A racing quadcopter's body is a pair of plates, one above and one below the roots of four 4 mm thick arms. Design that plate; 10,000 are needed a year.

Positions are from the plate's centre in mm, x across and y to the tail, mirrored about both axes:
- Arm screws, M3: (27.8, 44.0), (23.7, 55.3), (18.4, 40.6), (14.3, 51.9). The arms run outwards, swept 20 degrees from x.
- Deck post screws, M3: (17, 28.5) and (15.5, 79).
- Flight controller, M3: 30.5 square about the centre.
- A camera holder stands across the nose at y = −73.5 on two tabs, 8.3 × 1.5, centred at x = ±9.1.

Each arm brings 4 N of lift, or a 50 N vertical knock in a crash, 83 mm outboard of the middle of its screws. Wires must pass through to the boards above. The frame flies outdoors, so weight counts.

The plates work as a pair. With 1.5 mm sheet on 4 mm arms their mid-planes are 5.5 mm apart, so an arm's 4 × 83 = 332 N mm becomes about 60 N of pull in one plate and push in the other. A knock makes it about 750 N, which is to be tested. I use phenolic laminate, routed.

Upper and lower plates carry the same arm screws, so one shape serves both. The camera slots are repeated at the tail, which lets the plate go on either way round.

The outline is widest, about 67 mm, at the arms. Its edges there lean about 20 degrees, so that they cross each arm squarely, about 5 mm outside the outer screws. Windows along the middle pass wires and save weight, with corners of 1.2 mm or more for the cutter. Arm screw holes are 3.2 mm with a 0.3 mm lead-in on top, since each screw must find its way through three sheets. The tab slots are 9.2 × 1.8 mm with round ends.

The part in build123d (millimetres):

```python
"""Bottom plate."""

import math
from build123d import *

MOTOR_DIAGONAL = 250
MOTOR_X = 99
MOTOR_Y = math.sqrt((MOTOR_DIAGONAL / 2) ** 2 - MOTOR_X**2)
SWEEP = 20
PLATE_T = 1.5
CORNER_R = 1.2
M3_CLEAR = 3.2
TIE_HOLE_D = 3
LEAD_IN = 0.3  # guides each arm screw into plate, arm and plate
ARM_T = 4
ROOT_SCREWS, ROOT_ALONG, ROOT_ACROSS = 83, 10, 12
LEG_DROP = 25
MID_POST, END_POST = (17, 28.5), (15.5, 79)
BOTTOM_CORNERS = [(25, 27, 4), (33.8, 41, 4), (25.5, 64.5, 10), (23, 86.5, 4), (0, 90.5, 10)]
END_WINDOW = [(10.5, 81, 1.5), (10, 85.8, 2), (0, 87.3, 10)]
CONTROLLER_PITCH = 30.5  # flight controller standard, 30.5 x 30.5 with M3
BOTTOM_WINDOWS = [(0, 0, 29, 17), (0, 45, 15, 3.5)]
WIRE_WINDOWS = [(0, 27.5, 10, 17), (0, 62.5, 10, 12)]
BOTTOM_SLOTS = [(18.5, 0, 2, 16), (9.7, 27.5, 2.8, 20), (9.7, 62.5, 2, 12)]
HOLDER_Y = 73.5
TAB_X = 9.1
TAB_SLOT_L, TAB_SLOT_W = 9.2, 1.8
ARM_Z = LEG_DROP - ARM_T


def quartered(x, y):
    """A place and its mirror images about both centre lines."""
    return sorted({(a * x, b * y) for a in (-1, 1) for b in (-1, 1)})


def both_ends(quarter):
    """The corners of a right half from those of its rear quarter."""
    return [(x, -y, r) for x, y, r in reversed(quarter) if y] + quarter


def outline(half):
    """A face that is symmetric about Y, from the corners (x, y, radius) of its right half, front to rear."""
    corners = half + [(-x, y, r) for x, y, r in reversed(half) if x]
    with BuildSketch() as face:
        Polygon(*[(x, y) for x, y, _ in corners], align=None)
        for x, y, r in corners:
            if r:
                fillet(face.vertices().sort_by_distance((x, y, 0))[0], r)
    return face.sketch


HEADINGS = [SWEEP, 180 - SWEEP, 180 + SWEEP, -SWEEP]
MOTORS = [(MOTOR_X, MOTOR_Y), (-MOTOR_X, MOTOR_Y), (-MOTOR_X, -MOTOR_Y), (MOTOR_X, -MOTOR_Y)]
ARM_PLACES = [Location((x, y, ARM_Z), (0, 0, heading - 90)) for (x, y), heading in zip(MOTORS, HEADINGS)]
ROOT_HOLES = [(x, y - ROOT_SCREWS) for x, y in quartered(ROOT_ACROSS / 2, ROOT_ALONG / 2)]
ARM_SCREWS = [tuple((place * Pos(x, y)).position)[:2] for place in ARM_PLACES for x, y in ROOT_HOLES]
POSTS = quartered(*MID_POST) + quartered(*END_POST)

with BuildPart() as plate:
    with BuildSketch():
        add(outline(both_ends(BOTTOM_CORNERS)))
        with PolarLocations(0, 2):
            add(outline(END_WINDOW), mode=Mode.SUBTRACT)
        for x, y, width, length in BOTTOM_WINDOWS + WIRE_WINDOWS:
            with Locations(*quartered(x, y)):
                RectangleRounded(width, length, CORNER_R, mode=Mode.SUBTRACT)
        for x, y, width, length in BOTTOM_SLOTS:
            with Locations(*quartered(x, y)):
                SlotOverall(length, width, rotation=90, mode=Mode.SUBTRACT)
        with Locations(*quartered(TAB_X, HOLDER_Y)):
            SlotOverall(TAB_SLOT_L, TAB_SLOT_W, mode=Mode.SUBTRACT)
        with Locations(*quartered(0, HOLDER_Y)):
            Circle(TIE_HOLE_D / 2, mode=Mode.SUBTRACT)
        with Locations(*POSTS, *quartered(CONTROLLER_PITCH / 2, CONTROLLER_PITCH / 2)):
            Circle(M3_CLEAR / 2, mode=Mode.SUBTRACT)
    extrude(amount=PLATE_T)
    with Locations(*[(x, y, PLATE_T) for x, y in ARM_SCREWS]):
        CounterSinkHole(M3_CLEAR / 2, M3_CLEAR / 2 + LEAD_IN, counter_sink_angle=90)

result = plate.part
```
